A powered lift door has two uprights joined by a cross member at top and bottom; 20 cross members are needed a year. Each upright is fixed to it from behind by two M4 screws, 296 and 308 mm from the door's centre. A 4 mm acrylic pane lies on its front, held by M4 screws at the centre and 260 mm to either side. At the bottom, a rubber edge hangs below on two M4 screws 200 mm from the centre. Between the fixed frame and the uprights there are 28 mm for cross member, pane and screw heads, and between the door's guide carriages 646 mm. The door closes with 132 N and may land on something at mid-width.

The worst case is an obstacle under the middle of the door: 132 N on a span of 604 mm gives 20 N·m. A flat bar on edge suits that. I saw it from 15 x 30 6061, 630 long, and drill, tap and anodise it. The stress is about 9 MPa and the sag about 0.3 mm.

Being 15 thick, it leaves 13 mm for the pane and its screw heads. The length clears the guide carriages by 8 mm at each end and still gives each upright two screws.

All seven M4 threads go right through, so screws enter from the front for the pane and from the back for the uprights. Two 4.5 mm holes run down through the 30 mm height for the rubber edge. The top bar has them too, unused, so both bars are the same piece.

The model, in CadQuery:

```python
"""Door bar."""

import cadquery as cq

CLEARANCE = {3: 3.4, 4: 4.5, 5: 5.5, 6: 6.6, 8: 9}
DOOR_WIDTH = 630
DOOR_BAR_W = 30
DOOR_BAR_T = 15
DOOR_BAR_SCREWS, DOOR_PANE_SCREWS, DOOR_EDGE_SCREWS = (-308, -296, 296, 308), (-260, 0, 260), (-200, 200)


result = (
    cq.Workplane("XY")
    .box(DOOR_WIDTH, DOOR_BAR_T, DOOR_BAR_W)
    .faces("<Y")
    .workplane(origin=(0, 0, 0))
    .pushPoints([(x, 0) for x in DOOR_BAR_SCREWS + DOOR_PANE_SCREWS])
    .hole(4)
    .faces(">Z")
    .workplane(origin=(0, 0, 0))
    .pushPoints([(x, 0) for x in DOOR_EDGE_SCREWS])
    .hole(CLEARANCE[4])
)
```
